Each end of a stone saw's bridge rides on a saddle whose guide blocks and pinion must be kept free of slurry from above. The cover needed here comes off for service; 120 are wanted a year.

Take as datum the line of its M6 fixing threads, which sit in the saddle's two end plates, 630 mm apart over their outer faces. The threads lie 70 and 250 mm from a vertical web that closes the inner side; the saddle is 290 mm wide from that web, and a flat side sheet will be welded to the cover's outer edge. Bellows frames rise to 22 mm below the line, and two ribs inside, within 146 mm of the middle between the end plates, to 104 mm above it. A lifting eye, its ring 90 mm across, 20 mm thick and square to the web, stands 225 mm from the web, midway between the end plates, and rises to 164 mm. On one of each saw's two saddles, a junction box with two M4 screws 132 mm apart goes on top, and takes the leads of two switches from below.

Slurry must run off, the ribs must fit, and the box wants a level seat. One sheet of 2 mm DC01 with four bends does this: two upright lips, two slopes of about 32 degrees and a flat top 330 mm long. The top lies 123 mm above the screw line and clears the ribs by 17 mm.

The lips slip over the end plates and end 17 mm below the line, 5 mm above the bellows frames. They are 632 mm apart inside: 630 mm, the same as the plates, would leave nothing for paint and bending. The side sheet's designer is asked to make it 636 mm wide, the hood's width outside. Two M6 screws through each lip hold the hood, so four screws free it. Where it carries the box, the box's two screws and the switch leads in its terminals must come off as well.

A slot of 94 by 24 mm lets the hood lift straight over the eye's ring, with 2 mm all round. Left open, the slot would let slurry in round the ring and through it, so a rubber cap covers both. It is 94 by 24 mm and 45 mm high inside, as the ring stands 41 mm above the top. Its 10 mm rim is glued round the slot after painting, and the cap lifts off with the hood.

Beside the slot are two holes for press-in M4 nuts, since 2 mm sheet is too thin for threads, and a 14 mm hole for the leads. On the hood without a box these three would let slurry in, so 60 of the 120 are cut without them: the program leaves all three out when WITH_BOX is False. At this volume, laser and brake need no tooling of their own.

CAD program (build123d, mm):

```python
"""Hood, placed as on the saw: the screw line lies at z = 1662, the web's face at x = 2350, and y = 0 is midway between the end plates."""

import math
from build123d import *

X, Y, Z = Vector(1, 0, 0), Vector(0, 1, 0), Vector(0, 0, 1)
SIDES = (-1, 1)


def grid(xs, ys, zs):
    """Points at every x, y and z; each is a number or several."""
    xs, ys, zs = (v if isinstance(v, (tuple, list)) else (v,) for v in (xs, ys, zs))
    return [Vector(x, y, z) for x in xs for y in ys for z in zs]


def both(size):
    return -size, size


CLEAR = {3: 3.4, 4: 4.5, 5: 5.5, 6: 6.6, 8: 9, 10: 11, 12: 13.5, 16: 17.5, 24: 26}
CLINCH = {4: 5.4, 5: 6.4}
SADDLE_LENGTH = 614
SADDLE_END_T = 8
WEB_X = 2330
WEB_T = 20
SADDLE_OUT = 2640
SADDLE_IN, SADDLE_HALF = WEB_X + WEB_T, SADDLE_LENGTH / 2 + SADDLE_END_T
HOOD_T, HOOD_EAVE, HOOD_TOP, HOOD_FLAT, HOOD_LIP = 2, 1690, 1785, 165, 1645
HOOD_HOLES, HOOD_HOLE_Z = (2420, 2600), 1662
HOOD_PLAY = 1  # between each lip and its end plate, for paint and bending
EYE_X = 2575
EYE_RING = (50, 90)
BOX_HOLES = grid(0, both(66), 0)
WITH_BOX = True  # False for the saddle without a junction box


def along(point, way):
    return Location(Plane(origin=point, z_dir=way))


def boss(points, way, d, length, mode=Mode.ADD):
    with Locations(*[along(p, way) for p in points]):
        Cylinder(d / 2, length, align=(Align.CENTER, Align.CENTER, Align.MIN), mode=mode)


def drill(points, way, d, depth):
    boss(points, way, d, depth, Mode.SUBTRACT)


def path(points, close=False):
    """Lines through (u, v) or (u, v, corner radius)."""
    corners, turns = [Vector(p[0], p[1]) for p in points], []
    for k, (corner, p) in enumerate(zip(corners, points)):
        radius = p[2] if len(p) > 2 else 0
        back, on = ((corners[j % len(corners)] - corner).normalized() for j in (k - 1, k + 1))
        half = math.radians(back.get_angle(on)) / 2
        reach = radius / math.tan(half) if radius else 0
        middle = corner + (back + on).normalized() * (radius / math.sin(half) - radius) if radius else None
        turns.append((corner + back * reach, middle, corner + on * reach))
    edges = []
    for k, (start, middle, end) in enumerate(turns):
        if middle is not None:
            edges.append(Edge.make_three_point_arc(start, middle, end))
        following = turns[(k + 1) % len(turns)][0]
        if (close or k + 1 < len(turns)) and (following - end).length > 1e-6:
            edges.append(Edge.make_line(end, following))
    return Wire(edges)


def outline(plane, points):
    return plane * Face(path(points, close=True))


def bent(plane, points, t, r):
    """Section of a bent sheet: one face runs through the points, the metal lies to its left."""
    corners = [Vector(p) for p in points]
    normals = [(b - a).normalized().rotate(Axis.Z, 90) for a, b in zip(corners, corners[1:])]
    near, far = [], []
    for corner, n, m in zip(corners, normals[:1] + normals, normals + normals[-1:]):
        turn, other = n.cross(m).Z, corner + (n + m) * (t / (1 + n.dot(m)))
        radii = (r + t, r) if turn > 1e-9 else (r, r + t) if turn < -1e-9 else (0, 0)
        near.append((corner.X, corner.Y, radii[0]))
        far.append((other.X, other.Y, radii[1]))
    return outline(plane, near + far[::-1])


def slot(plane, length, width):
    with BuildSketch(plane) as sketch:
        SlotOverall(length, width) if length > width else Circle(width / 2)
    return sketch.sketch


def hood_line(low):
    half = SADDLE_HALF + HOOD_PLAY + HOOD_T
    return [(half, low), (half, HOOD_EAVE), (HOOD_FLAT, HOOD_TOP), (-HOOD_FLAT, HOOD_TOP), (-half, HOOD_EAVE), (-half, low)]


BRIDGE_BOX_AT = Vector(2420, 0, HOOD_TOP)

with BuildPart() as part:
    extrude(bent(Plane.YZ.offset(SADDLE_IN), hood_line(HOOD_LIP), HOOD_T, 2 * HOOD_T), SADDLE_OUT - HOOD_T - SADDLE_IN, dir=X)
    for s in SIDES:
        drill(grid(HOOD_HOLES, s * (SADDLE_HALF + HOOD_PLAY), HOOD_HOLE_Z), Y * s, CLEAR[6], HOOD_T)
    extrude(slot(Plane((EYE_X, 0, HOOD_TOP)), EYE_RING[1] + 4, (EYE_RING[1] - EYE_RING[0]) / 2 + 4), -HOOD_T, mode=Mode.SUBTRACT)  # a rubber cap is glued over it
    if WITH_BOX:
        drill([BRIDGE_BOX_AT + p for p in BOX_HOLES], -Z, CLINCH[4], HOOD_T)
        drill([BRIDGE_BOX_AT], -Z, 14, HOOD_T)  # for the leads of the switches

result = part.part
```
